When a spraying drone is carried, each rotor's two blades are folded back along the arm. Something must keep them from flapping and knocking against the tube.

From the axis of the arm's tube, which is 40 mm outside:
- the blades lie 69 mm above it and 31 mm to either side;
- where they are held they are 31 to 41 mm wide, about 3 mm thick and tilted by some 7°;
- their tips point toward the arm's hinge; beyond them only 5 mm of tube is free on two of the arms and 19 mm on the other four, and then comes the hinge's sleeve, 44 mm across, with clamping ears 12 mm wide on the side away from the blades;
- on four of the arms an 8 mm hose is tied along the tube, also on the side away from the blades.

It goes on and off by hand, without tools, and stays put while the arm hangs upright on a shaking pickup. It must not mark the blades. Sun, dust and spray liquid. 1,800 a year.

Soft material spares the blades and takes up their tilt, so I cut the holder from 20 mm foam sheet. The outline is the same through the whole thickness and needs no mould.

A round seat of 39 mm grips the 40 mm tube with a little squeeze. Its mouth is 31 mm wide, so two short prongs snap over the tube, and the hose passes between them. Five small hollows round the seat let the foam give.

Each blade lies, near its tip, in a closed slot 44 mm wide, so it cannot jump out sideways. Foam teeth reach in from above and below to leave 2 mm, less than the blade's thickness, and so press on it lightly. Between the slots stands an 18 mm web.

Closed slots mean that the holder must leave over the tips: it is slid along the tube toward the hinge until they are free, then lifted off. The free tube is shorter than the holder is thick, so the holder rides up to 15 mm on to the hinge's sleeve. There the foam must give 2 mm more all round, and the sleeve's ears pass through the mouth. The holder goes on and off with the arm raised and latched: on a folded arm the latch's open lever hangs over the sleeve, on the blades' side, and on the two arms with 5 mm of free tube it stops the holder before the tips are free.

The part in build123d (millimetres):

```python
"""Blade holder. Foam; x lies across the arm and y toward the propeller."""

import math
from build123d import *

BELL_TOP = 54
HUB_T = 7
BLADE_ROOT_T = 8
BLADE_WASHER = 2
BLADE_SPRING = 1.7
BLADE_Z = BELL_TOP + HUB_T + BLADE_SPRING + BLADE_WASHER + BLADE_ROOT_T / 2
HOLDER_T, HOLDER_GRIP, HOLDER_MOUTH, HOLDER_SLOT_W, HOLDER_SLOT_Y = 20, 39, 31, 44, 31
HOLDER_COMBS = [(10, 2, (-11, 0, 11)), (-14, 4, (11, -11))]  # each side of a slot: depth from the blade, corner radius, teeth
TOOTH_ROOT, TOOTH_TIP, TOOTH_GAP = 7, 4, 2
HOLDER_RELIEF, HOLDER_LIP = 7, -17
HOLDER_OUTLINE = [(32, -35, 5), (44, -27, 6), (60, 20, 12), (59, 84, 8), (44, 101, 6)]
SIDES = (1, -1)


def sin(a):
    return math.sin(math.radians(a))


def tan(a):
    return math.tan(math.radians(a))


def outline(corners, plane=Plane.XY):
    """A face through corners (x, y) or (x, y, radius)."""
    points, turns = [Vector(*c[:2]) for c in corners], []
    for k, c in enumerate(corners):
        p, r = points[k], c[2] if len(c) > 2 else 0
        a, b = (points[k - 1] - p).normalized(), (points[(k + 1) % len(points)] - p).normalized()
        half = a.get_angle(b) / 2
        turns.append((p + a * r / tan(half), p + (a + b).normalized() * (r / sin(half) - r), p + b * r / tan(half)) if r else (p,))
    edges = []
    for here, there in zip(turns, turns[1:] + turns[:1]):
        if len(here) > 1:
            edges.append(Edge.make_three_point_arc(*here))
        if (there[0] - here[-1]).length > 1e-6:
            edges.append(Edge.make_line(here[-1], there[0]))
    face = Face(Wire(edges))
    return plane * (face if face.normal_at().Z > 0 else -face)


def both_sides(half):
    """An outline from its right half."""
    return half + [(-c[0], *c[1:]) for c in reversed(half) if c[0]]


m, slot = HOLDER_MOUTH / 2, []
for depth, corner, teeth in HOLDER_COMBS:
    s = math.copysign(0.5, depth)
    tooth = [(-s * TOOTH_ROOT, depth), (-s * TOOTH_TIP, s * TOOTH_GAP), (s * TOOTH_TIP, s * TOOTH_GAP), (s * TOOTH_ROOT, depth)]
    slot += [(-s * HOLDER_SLOT_W, depth, corner), *[(x + dx, y, 1) for x in teeth for dx, y in tooth], (s * HOLDER_SLOT_W, depth, corner)]
with BuildPart() as part:
    with BuildSketch():
        add(outline(both_sides([(0, 0), (m, 0), (m, HOLDER_LIP, 8), *HOLDER_OUTLINE])[1:]))
        Circle(HOLDER_GRIP / 2, mode=Mode.SUBTRACT)
        with PolarLocations(HOLDER_GRIP / 2 + 1, 5, 10, 160, endpoint=True):
            Circle(HOLDER_RELIEF / 2, mode=Mode.SUBTRACT)
        with Locations([(s * HOLDER_SLOT_Y, BLADE_Z) for s in SIDES]):
            add(outline(slot), mode=Mode.SUBTRACT)
    extrude(amount=HOLDER_T)

result = part.part
```
